Between the base of our reception robot and its skirt one looks straight into the wiring. I need a cover for that gap, which also forms the ceiling of the lidar's slot. Origin on the floor under the robot's centre, front is -y.

It hangs from four M4 spacers at x = ±167, y = ±167, whose ends are 138 mm up. The skirt's inside is at about 266 mm radius there. The lidar, 72 mm across at y = -215, ends 131 mm up and looks out to the front and sides. Behind it the base has a raised top, 132 mm up, with an opening of 228 mm radius for cables and suspension, which ends in front at a straight edge at y = -152 that runs back at about 29° from x = ±70; that opening must stay free. The tyres, 140 mm in diameter and 45 wide, centred at x = ±225 and 70 mm up, reach through this level and rise 4 mm more. It carries only itself. 1,000 a year, indoors.

Nothing here needs depth, only an outline, so I cut a flat ring from 3 mm ABS sheet with a router and need no mould. A laser would melt the edges and drive hydrogen cyanide out of the ABS. Hung under the spacers it lies from 135 to 138 mm, 4 mm over the lidar and 3 mm over the base's raised top.

The outer radius is 262 mm, about 4 mm short of the skirt. The opening follows the one in the base behind the lidar; in front the sheet stays whole and makes the slot's ceiling.

Each tyre gets a port 53 mm wide, 4 mm clear on each side, and 86 mm long. A tyre raised by 4 mm is about 69 mm long at this level, so it still passes. Outside each port a strip of about 8 mm holds front and rear together, which is enough for a part that carries only itself. Four 4.5 mm holes take the screws from below. These need button heads, 2.2 mm high: a cap head of 4 mm would strike the base's raised top.

The model, in FreeCAD:

```python
"""Hem ring."""

from math import radians, tan
import FreeCAD as App
import Part
from FreeCAD import Vector

WALL = 3
CLEAR = {2.2: 2.4, 2.5: 2.9, 2.9: 3.4, 3: 3.4, 4: 4.5, 5: 5.5, 6: 6.6}  # ISO 273 holes
BASE_OPEN_R = 228
RISER_NOSE, RISER_SWEEP = (70, -165), 29  # back wall of the slot: 242 degrees of view
WHEEL_D = 140
WHEEL_W = 45
WHEEL_ROOM = 8
TRACK = 450  # between the middles of the tyres
AXLE_Z = WHEEL_D / 2
DECK_Z = 168
HEM_R, HEM_DROP, HEM_SPACERS = 262, 30, 334


def corners(a, b):
    return [(i * a / 2, j * b / 2) for j in (-1, 1) for i in (-1, 1)]


def upright_edges(shape):
    """The vertical edges of a prism that stands from the ground to the deck."""
    return [e for e in shape.Edges if abs(e.CenterOfMass.z - DECK_Z / 2) < 0.001]


def riser_outline(radius, inset=0):
    """The part of the base that lies behind the lidar's view."""
    x, y = RISER_NOSE[0], RISER_NOSE[1] + inset
    far = y + (300 - x) * tan(radians(RISER_SWEEP)) + inset * 0.15
    points = [(-x, y), (x, y), (300, far), (300, 300), (-300, 300), (-300, far), (-x, y)]
    outline = Part.Face(Part.makePolygon([Vector(px, py, 0) for px, py in points]))
    prism = outline.extrude(Vector(0, 0, DECK_Z)).common(Part.makeCylinder(radius, DECK_Z))
    front = [e for e in upright_edges(prism) if e.CenterOfMass.y < -1]
    return prism.makeFillet(12 - min(inset, WALL), front)


def wheel_ports(z):
    """The ways for both tyres through a level wall whose face nearest the axle is at z."""
    width = WHEEL_W + WHEEL_ROOM
    length = round(2 * ((WHEEL_D / 2 + WHEEL_ROOM) ** 2 - (z - AXLE_Z) ** 2) ** 0.5)
    ports = []
    for x in (-TRACK / 2, TRACK / 2):
        port = Part.makeBox(width, length, DECK_Z, Vector(x - width / 2, -length / 2, 0))
        ports.append(port.makeFillet(8, upright_edges(port)))
    return ports


HEM_FIX = corners(HEM_SPACERS, HEM_SPACERS)
HEM_Z = DECK_Z - HEM_DROP - WALL

ring = Part.makeCylinder(HEM_R, WALL, Vector(0, 0, HEM_Z))
ring = ring.cut(riser_outline(BASE_OPEN_R, 13))
for port in wheel_ports(HEM_Z):
    ring = ring.cut(port)
for x, y in HEM_FIX:
    ring = ring.cut(Part.makeCylinder(CLEAR[4] / 2, DECK_Z, Vector(x, y, 0)))

result = ring.removeSplitter()
Part.show(result)
```
